Boiling oil spits. Inside the boiler of our diffusion pump, something must stop droplets from flying up the vapour chimney, and the same piece is to hold the jet stack together when it is lifted out.

The space is a bell, 77 mm wide inside. Its roof is flat to 57 mm diameter, then slopes down at 45° to the side wall. The chimney opens in the middle of the roof, 28 mm wide. A 4 mm rod hangs down the centre, with M4 nuts to hold your piece; its upper face lies 8.1 mm below the roof. When the rod is pulled up by 0.6 mm, the piece must catch the bell and carry the stack, less than 5 N. Vapour at 250 °C flows through to nozzles with 340 mm² of throat in all, and must not be throttled.

A flat disc does both jobs. After 0.6 mm of lift its top is 7.5 mm below the roof, where the 45° slope is 72 mm wide. That is the disc's diameter: its rim catches the slope all round and centres itself there.

Vapour passes through eight 14 mm holes on a 50 mm circle, 1,230 mm² or more than three times the throats. Their inner edges lie 18 mm from the axis and the chimney's edge only 14 mm. A droplet that rises straight through a hole hits the bell's roof, and the closed middle stops those right below the chimney. A few slanting ones may still get through.

Between holes there is 5 mm of metal and outside them 4 mm, ample for 5 N in 1.5 mm sheet. I cut it by laser from 304, with a 4.5 mm hole for the rod.

The model, in build123d:

```python
"""Splash baffle."""

from build123d import *

THICK = 1.5
M4_CLEAR = 4.5
SPLASH_D, SPLASH_PCD, SPLASH_HOLE, SPLASH_HOLES = 72, 50, 14, 8


def disc(d, z0, z1, mode=Mode.ADD):
    with Locations((0, 0, (z0 + z1) / 2)):
        Cylinder(d / 2, abs(z1 - z0), mode=mode)


with BuildPart() as p:
    disc(SPLASH_D, 0, THICK)
    Hole(M4_CLEAR / 2)
    with PolarLocations(SPLASH_PCD / 2, SPLASH_HOLES):
        Hole(SPLASH_HOLE / 2)

result = p.part
```
